- Passes a scraper blade's push into the frame behind it, one on each side, 283 mm from the centre line.
- Datum: the underside of the blade's 8 mm roof plate, at its rear edge. The tab hangs from there.
- It bears on a round plastic pad on the frame: 36 mm across, centre 32 mm down, face 1 mm behind the datum edge.
- The blade tilts 3° each way, so the pad slides up to 15 mm up or down on the tab.
- Worst load: 2.7 kN on one tab, when the blade stalls on one end.
- The floor is 90 mm down and may stand 15 mm proud.
- Slurry and grit. 800 a year.

The tab is a short cantilever: pushed at the pad, held at the roof plate. It is laser-cut from 8 mm stainless, the same as the plate it is welded to, and sits flush with that plate's rear edge.

Its width follows the bending. It is 36 mm at the bottom, as wide as the pad, and 72 mm at the weld. The worst moment comes with that side tilted up, when the pad bears about 42 mm below the weld: 2,700 × 42 / (72 × 8² / 6) = 148 MPa, under the 210 or so at which 304 yields.

That is the plate; the weld needs its own provision. The push pulls the joint open at the rear, where the pad slides up to the seam and leaves no room for a fillet. Under a square top edge, a 4 mm fillet along the front would take the bending alone in its 2.8 mm throat, at 2,700 × 42 / (72 × 2.8² / 6) = 1,200 MPa, and tear. So the top edge has a 3 mm bevel on its rear side, which is filled and ground flush, and the 4 mm fillet goes along the front as well. With 6.5 mm from the middle of the rear seam to the front face, the seam carries 2,700 × 42 / (6.5 × 72 × 3) = 81 MPa.

It ends 52 mm down. In the level position that covers the whole pad, and it still stands 38 mm off the floor. The lower corners are rounded by 6 mm. When this side tilts up, the lower edge runs across the pad. Left sharp, it would shave the plastic, so on the pad's side it is rounded by 1 mm, and the round runs on past the corners and up the flanks to the bevel. Being symmetrical, one piece serves both sides.

CAD program (build123d, mm):

```python
"""Thrust tab, drawn lying flat: y is the height above the floor, so the roof plate's underside is at y = 90.
The face at z = 0 is the rear one, which bears on the pad."""

from build123d import *

UP = (0, 0, 1)
PLATE_Z = 90
PLATE_T = 8
THRUST_Z = 38
THRUST_W = 72
SEAM_BEVEL = 3  # filled and ground flush, as the pad slides up to the seam
PAD_ROUND = 1  # on the edge that runs across the pad


def outline(corners, inset=0.0):
    """A flat face through the corners, drawn in all round by inset."""
    if sum(a[0] * b[1] - a[1] * b[0] for a, b in zip(corners, corners[1:] + corners[:1])) < 0:
        corners = corners[::-1]
    points = [Vector(c[0], c[1]) for c in corners]
    inward = [Vector(UP).cross(b - a).normalized() for a, b in zip(points, points[1:] + points[:1])]
    points = [p + (inward[k - 1] + inward[k]) * (inset / (1 + inward[k - 1].dot(inward[k]))) for k, p in enumerate(points)]
    face = Face(Wire.make_polygon(points))
    for point, corner in zip(points, corners):
        if len(corner) > 2 and corner[2]:
            vertex = [face.vertices().sort_by_distance(point)[0]]
            face = face.fillet_2d(corner[2] - inset, vertex) if corner[2] > 0 else face.chamfer_2d(-corner[2], -corner[2], vertex)
    return face


def symmetric(half):
    return half + [(-c[0], *c[1:]) for c in half[::-1]]


corners = symmetric([(THRUST_W / 4, THRUST_Z, 6), (THRUST_W / 2, PLATE_Z)])
thickness = PLATE_T

with BuildPart() as part:
    extrude(outline(corners), thickness)
    chamfer(part.edges().group_by(Axis.Z)[0].sort_by(Axis.Y)[-1:], SEAM_BEVEL)
    fillet(part.edges().group_by(Axis.Z)[0].sort_by(Axis.Y)[:-1], PAD_ROUND)  # all of the rear face but the bevel

result = part.part
```
